This part closes the lower front of a driverless pallet stacker and ties its front structure together. Heights are from the floor; "ahead" is measured from the bulkhead's front face.
- Join for good to a 20 mm shelf at 310 to 330 mm. Its edge has its apex 333 ahead, radius 983, corners 133 and sides at ±370.
- Meet two side panels: inner faces 760 apart, front edges 91 ahead.
- Stay inside a cover whose inner face is 347 ahead and, at the sides, no nearer than ±383. Its lower edge rises from 319 at the front to 371 at the sides; no gap may show.
- Stand above a bumper plate whose top is at 60. The bumper's front hangs from this part and may be pushed with 2.9 kN at a height of 39.
- Two scanners, 143 ahead and ±421 from the centre, look across the front at 118 to 158. Their plugs point inward at 167, about 126 ahead.
- On one side a block 99 to 154 ahead, from 349 up, reaches inside.
- 300 a year.

The shelf fixes the plan, so one band wrapped round it does the job: 10 mm S235, laser-cut flat and rolled. It runs from 60 mm, on the bumper's top, to 380, which laps behind the cover's lower edge. Its ends lap 29 mm inside the side panels for welding.

The scanners need a clear view, so a slot from 115 to 160 mm runs from 120 mm off centre round each corner. It would spread during rolling, so a bridge stays across it until the band is bent. A 67 x 115 pocket in each side passes the scanner's plug, and a notch in one upper rear corner clears the block.

The 240 mm web between the slots could take the bumper's push alone: at its top that gives 2,900 x 121 / (240 x 10² / 6) = 88 MPa, well below yield.

The model, in CadQuery:

```python
"""Skirt. The bulkhead's front face is at x = -138, ahead is -x, and z counts up from the floor."""

import math
import cadquery as cq

MEDIUM = 10
SHELL_FRONT = -488
HALF_WIDTH = 390
FRONT_R = 1000
CORNER_R = 150
SKIRT_INSET, SKIRT_HALF, SKIRT_REAR, SKIRT_T, SKIRT_Z = 7, 380, -200, MEDIUM, (60, 380)
SKIRT_PLAN = (SHELL_FRONT + SKIRT_INSET, FRONT_R - SKIRT_INSET, CORNER_R - SKIRT_INSET, SKIRT_HALF)
SLOT_HALF, SLOT_Z, POCKET_X, POCKET_Z = 120, (115, 160), (-305, -238), (80, 195)
BUMPER_HALF = 488
SCANNER = (-281, 421)
CHARGE_X = (-292, -131)
CHARGE_Z = (349, 432)
BOTH = (-1, 1)


def pane(x0, x1, y0, y1, r):
    """A rectangle between its edges, with rounded corners."""
    return (
        cq.Sketch()
        .push([((x0 + x1) / 2, (y0 + y1) / 2)])
        .rect(abs(x1 - x0), abs(y1 - y0))
        .reset()
        .vertices()
        .fillet(r)
    )


def bow_turn(front, front_r, corner_r, half):
    """The angle at which a bowed front meets its corner, and the x at which the straight side begins."""
    turn = math.asin((half - corner_r) / (front_r - corner_r))
    return turn, front + front_r - (front_r - corner_r) * math.cos(turn)


def skirt_block(inset):
    """The skirt's plan, drawn in by the inset at the front and sides, over its full height."""
    front, front_r, corner_r, half = SKIRT_PLAN
    turn, side_x = bow_turn(*SKIRT_PLAN)
    r = corner_r - inset

    def corner(angle, side):
        return side_x - r * math.cos(angle), side * (half - corner_r + r * math.sin(angle))

    middle = (turn + math.pi / 2) / 2
    return (
        cq.Workplane("XY", origin=(0, 0, SKIRT_Z[0]))
        .moveTo(SKIRT_REAR, inset - half)
        .lineTo(side_x, inset - half)
        .threePointArc(corner(middle, -1), corner(turn, -1))
        .threePointArc((front + inset, 0), corner(turn, 1))
        .threePointArc(corner(middle, 1), (side_x, half - inset))
        .lineTo(SKIRT_REAR, half - inset)
        .close()
        .extrude(SKIRT_Z[1] - SKIRT_Z[0])
    )


front, front_r = SKIRT_PLAN[:2]
slot = math.asin(SLOT_HALF / front_r)
skirt = skirt_block(0).cut(skirt_block(SKIRT_T))

# the scanners look across the front through these slots
for s in BOTH:
    end = [(front + front_r - r * math.cos(slot), s * r * math.sin(slot)) for r in (front_r - 30, front_r + 30)]
    skirt = skirt.cut(
        cq.Workplane("XY", origin=(0, 0, SLOT_Z[0]))
        .polyline([*end, (front - 30, s * BUMPER_HALF), (SCANNER[0], s * BUMPER_HALF), (SCANNER[0], s * SLOT_HALF)])
        .close()
        .extrude(SLOT_Z[1] - SLOT_Z[0])
    )

skirt = skirt.cut(
    cq.Workplane("XZ").placeSketch(pane(*POCKET_X, *POCKET_Z, 8)).extrude(HALF_WIDTH, both=True)
)

# for the charging block's boss
skirt = skirt.cut(
    cq.Workplane("XZ")
    .placeSketch(pane(CHARGE_X[0] - 2, SKIRT_REAR + 10, CHARGE_Z[0] - 2, CHARGE_Z[1], 3))
    .extrude(HALF_WIDTH)
)

result = skirt
```
